The folder's crank shaft runs lengthwise through the box of the lower beam. Near each end of the box a rib must carry one of the shaft's inner bearings; two a machine, 120 a year.

Positions are from the bend line (y, rearward) and the floor (z). The box is open inside from y 150, the web's rear face, to y 275, and from z 475 to 700. Weld fillets run along the web in both front corners.

The bearing is a plain bush, 80 mm bore, 90 mm outside, 40 mm long, centred at y 210, z 531.6. It must line up with the bush in the other rib, 2700 mm away, and with those in the machine's side plates.

The pull rods lift the shaft's overhanging ends, so its inner part presses down on the rib. With the gear's tooth force that comes to 21 kN.

Alignment over 2700 mm is the hard part. No rib welded in with a finished bore would keep it, so the blank is cut and welded first, and the 90 mm seat is bored in line with the other rib's after stress relief.

The rib is 40 mm thick, so it supports the bush over its whole length. The bush then carries 21000 / (80 x 40) = 6.6 MPa. At that thickness S355 plate is flame cut.

The outline, 125 x 225 mm, fills the box, so the rib is welded to the web and to the box's top and floor, and keeps the section square. Both corners at the web are cut off by 15 mm to pass over the fillets there.

The shaft lies low in the box, and only 11.6 mm of rib remain under the bore. That is enough, because the box's floor lies directly beneath and takes the downward load. A 1 mm chamfer at both mouths leads the bush in.

The part in CadQuery (millimetres):

```python
"""Lower beam rib."""

import cadquery as cq
from math import sqrt

LEAD_IN = 1
WEB_REAR = 150
BOX_REAR, BOX_FOOT, DECK_Z, DECK_T, BACK_T = 290, 450, 725, 25, 15
RIB_T = 40
COPE = 15
CLAMP_MOTOR = (340, 348)
MODULE = 5
PINION_TEETH = 18
GEAR_TEETH = 72
CRANK_Y = 210
CRANK = (CRANK_Y, CLAMP_MOTOR[1] + sqrt((MODULE * (PINION_TEETH + GEAR_TEETH) / 2) ** 2 - (CLAMP_MOTOR[0] - CRANK_Y) ** 2))
INNER_BUSH_D = 90


def box_rib(thick):
    """Across the lower beam's box, coped for the fillets along the web."""
    rear, foot, top = BOX_REAR - BACK_T, BOX_FOOT + DECK_T, DECK_Z - DECK_T
    return (
        cq.Workplane("YZ")
        .polyline([(WEB_REAR + COPE, foot), (rear, foot), (rear, top), (WEB_REAR + COPE, top), (WEB_REAR, top - COPE), (WEB_REAR, foot + COPE)])
        .close()
        .extrude(thick / 2, both=True)
    )


def bored(body, at, d, length):
    """Seats right through, with a lead-in at both mouths."""
    seat = cq.Workplane("YZ").center(*at).circle(d / 2).extrude(length / 2, both=True)
    return body.cut(seat).edges("%CIRCLE").chamfer(LEAD_IN)


result = bored(box_rib(RIB_T), CRANK, INNER_BUSH_D, RIB_T)
```
